When a glass lifter's support legs are swung out, something must halt each of them at its working angle. The legs are 50 mm square tube, lying between two level plates 20 mm thick with 51 mm between their faces, and the stop meets a leg's front face 90 mm out from the pivot on the front legs and 22 mm out on the rear ones. Both plates have a 16.25 mm hole for each stop. A 500 N knock at the foot, 780 mm from the front pivot or 680 mm from the rear one, must not bend it, in mud and rain, and the yearly need is 240 for both kinds of leg together.

The rear leg sets the size, because its stop sits so close to the pivot: 500 N x 680 / 22 = 15.5 kN. The front one sees only 4.3 kN. One bar for both keeps a single part.

I saw it from 16 mm round S355, cold drawn, since hot-rolled bar can run 0.5 mm over size and would not enter the 16.25 mm holes. Round bar touches the leg cleanly at any small angle error and drops into a plain hole. At 91 mm it passes through both plates and ends level with their outer faces, where it can be welded.

Held at both ends over the 51 mm gap, it bends with at most 15.5 kN x 51 / 8 = 99 N m. On 402 mm³ that is 246 MPa, inside the steel's 355. Shear is 38 MPa.

CAD program (OpenSCAD, mm):

```openscad
// Leg stop.

$fn = 96;

FLOOR_TOP = 150;
STOP_D = 16;
LEG = 50;
LEG_PLATE = 20;
LEG_BRACKET_Z = FLOOR_TOP + LEG + 1;
d = STOP_D;
length = LEG_BRACKET_Z - FLOOR_TOP + 2 * LEG_PLATE;

cylinder(d = d, h = length, center = true);
```
